- Floor of a 5-inch quadcopter frame; it ties four motor arms to the body. 500 a year.
- Datum: frame centre, x across, y toward the tail.
- Arms 11 mm wide lie on top, 42° either side of the x axis. M3 screws enter from below, 8.5 and 37 mm out along each arm.
- Body posts, M3 from below: (±13.5, −80.5), (±14.5, −32), (±14.5, 29.5), (±10.5, 89).
- Boards on 30.5 mm (M3) and 20 mm (M2) squares, centred at y = 0 and y = 55.5. The rear M3 screws also enter from below.
- A tilting camera dips about 1 mm below the floor's upper face, 18 mm wide, from y = −73 to −65.
- Each motor lifts 15 N, 115 mm out; that puts 56 N on the outer arm screw.
- Propellers, 63.5 mm in radius about (±85.5, ±77), must stay clear in plan.
- Wet grass and hard landings; low cost.

One flat piece can carry every screw position, so I rout it from 2.5 mm carbon-epoxy sheet, plies 0/90/+45/−45, with at least 40 GPa and 450 MPa in bending. If the floor takes the 56 N alone, a lobe sees 56 × 12 / (11 × 2.5² / 6) = 59 MPa at the strip's edge, 12 mm inside the outer screw. Phenolic laminate is cheaper, but it breaks at roughly 100 to 150 MPa, which leaves too little for hard landings, and it takes up water.

The body strip is 37 mm wide and about 179 mm long, clear of the propellers. Four lobes, as wide as the arms at their ends, run out to 41.5 mm, which leaves 4.5 mm beyond the centre of each outer screw. The front lobes run into the strip with 14 mm radii.

M3 holes are 3.2 mm and M2 holes 2.2 mm. Holes for the arm, post and rear M3 board screws get a 0.3 mm lead-in on the lower face. Under the camera, a pocket 19 × 8.5 mm and 1 mm deep leaves 1.5 mm of floor.

Six windows between the screw groups save about 2 g (555 mm² × 2.5 mm × 1.55 g/cm³). The outline is bevelled 0.4 mm on both faces, so the plate is turned over once, and the lead-ins are cut in that second set-up.

The model, in build123d:

```python
"""Bottom plate."""

from math import cos, radians, sin, tan
from build123d import *

BOTTOM_T = 2.5
ARM_ANGLE = 42  # from the cross axis: motors 171 apart across, 154 along
ARM_ANGLES = (ARM_ANGLE, 180 - ARM_ANGLE, 180 + ARM_ANGLE, -ARM_ANGLE)
CLAMP_RADII = (8.5, 37)  # the two screws of each arm
NOSE_POST, FRONT_POST, REAR_POST, TAIL_POST = (13.5, -80.5), (14.5, -32), (14.5, 29.5), (10.5, 89)
STACK_M3, STACK_M2 = 30.5, 20  # the two standard square patterns of FPV boards
VTX_Y = 55.5  # middle of the rear board place
M3_HOLE, M2_HOLE = 3.2, 2.2
PLATE_BEVEL = 0.4
LEAD_IN = 0.3  # chamfer of the holes that screws enter from below
ARM_ROOT_W = 11
BODY_HALF_W = 18.5
LOBE_END, LOBE_R = 41.5, 2
BOTTOM_NOSE = [(0, -74.5, 3), (13.5, -87.5, 2.5), (BODY_HALF_W, -79.5, 8)]
BOTTOM_SHOULDER_R = 14
BOTTOM_TAIL = [(BODY_HALF_W, 79, 3), (12, 94.5, 3), (6.5, 91.5, 3), (0, 77, 3)]
NOSE_WINDOW = [(2, -53, 1), (6.8, -57, 1), (6.8, -43.5, 1), (2, -38.5, 1)]
BAY_WINDOW = [(3, 13, 1), (10.5, 20, 1), (10.5, 34.5, 1), (3, 27.5, 1)]  # ahead of the arms and behind them
RECESS_W, RECESS_L, RECESS_Y, RECESS_DEPTH, RECESS_R = 19, 8.5, -69, 1, 1.5  # room for the lower edge of the camera
ON_BASE = (Align.CENTER, Align.CENTER, Align.MIN)


def on_arm(along, across=0, angle=ARM_ANGLE):
    """A place given along and across an arm, as (x, y) of the frame."""
    a = radians(angle)
    return along * cos(a) - across * sin(a), along * sin(a) + across * cos(a)


def square(side, y=0):
    return [(sx * side / 2, y + sy * side / 2) for sx in (1, -1) for sy in (1, -1)]


def flip_x(corners):
    return [(-x, y, r) for x, y, r in reversed(corners)]


def flip_y(corners):
    return [(x, -y, r) for x, y, r in reversed(corners)]


def both_sides(half):
    """The whole outline of a half that is symmetric about the Y axis."""
    return half + flip_x([c for c in half if c[0]])


def rounded(corners):
    """A polygon with each corner rounded to its own radius."""
    with BuildSketch() as shape:
        Polygon(*[c[:2] for c in corners], align=None)
        for x, y, radius in corners:
            if radius:
                fillet(shape.vertices().sort_by_distance((x, y, 0))[0], radius)
    return shape.sketch


def lobe_edge_at(x, side):
    """Where the edge of a rear lobe (side 1: toward the tail, -1: toward the waist) crosses x, as y."""
    return x * tan(radians(ARM_ANGLE)) + side * ARM_ROOT_W / 2 / cos(radians(ARM_ANGLE))


POSTS = [(side * x, y) for x, y in (NOSE_POST, FRONT_POST, REAR_POST, TAIL_POST) for side in (1, -1)]
CLAMP_SCREWS = [on_arm(r, 0, a) for a in ARM_ANGLES for r in CLAMP_RADII]
VTX_SCREWS = square(STACK_M3, VTX_Y)
LOBE = [(BODY_HALF_W, lobe_edge_at(BODY_HALF_W, -1), 1.5), (*on_arm(LOBE_END, -ARM_ROOT_W / 2), LOBE_R), (*on_arm(LOBE_END, ARM_ROOT_W / 2), LOBE_R)]
BOTTOM_M3_HOLES = POSTS + CLAMP_SCREWS + square(STACK_M3) + VTX_SCREWS
BOTTOM_M2_HOLES = square(STACK_M2) + square(STACK_M2, VTX_Y)
BOTTOM_LEAD_INS = POSTS + CLAMP_SCREWS + VTX_SCREWS


def bottom_outline():
    y = lobe_edge_at(BODY_HALF_W, 1)
    shoulder = [(BODY_HALF_W, -40.5, BOTTOM_SHOULDER_R), (*on_arm(LOBE_END, -ARM_ROOT_W / 2, -ARM_ANGLE), LOBE_R)]
    return rounded(both_sides(BOTTOM_NOSE + shoulder + flip_y(LOBE[:2]) + LOBE + [(BODY_HALF_W, y, 3)] + BOTTOM_TAIL))


def bottom_openings():
    with BuildSketch() as openings:
        for window in (NOSE_WINDOW, BAY_WINDOW, flip_y(BAY_WINDOW)):
            add(rounded(window))
        mirror(about=Plane.YZ)
    return openings.sketch


def camera_recess():
    with BuildSketch() as recess:
        with Locations((0, RECESS_Y)):
            RectangleRounded(RECESS_W, RECESS_L, RECESS_R)
    return recess.sketch


with BuildPart() as plate:
    extrude(bottom_outline(), BOTTOM_T, dir=(0, 0, 1))
    chamfer([edge for face in plate.faces().filter_by(Plane.XY) for edge in face.edges()], PLATE_BEVEL)
    extrude(bottom_openings(), BOTTOM_T, dir=(0, 0, 1), mode=Mode.SUBTRACT)
    with BuildSketch(Plane.XY.offset(BOTTOM_T)):
        add(camera_recess())
    extrude(amount=-RECESS_DEPTH, mode=Mode.SUBTRACT)
    with Locations(BOTTOM_M3_HOLES):
        Hole(M3_HOLE / 2)
    with Locations(BOTTOM_M2_HOLES):
        Hole(M2_HOLE / 2)
    with Locations(BOTTOM_LEAD_INS):
        Cone(M3_HOLE / 2 + LEAD_IN, M3_HOLE / 2 - LEAD_IN, 2 * LEAD_IN, align=ON_BASE, mode=Mode.SUBTRACT)

result = plate.part
```
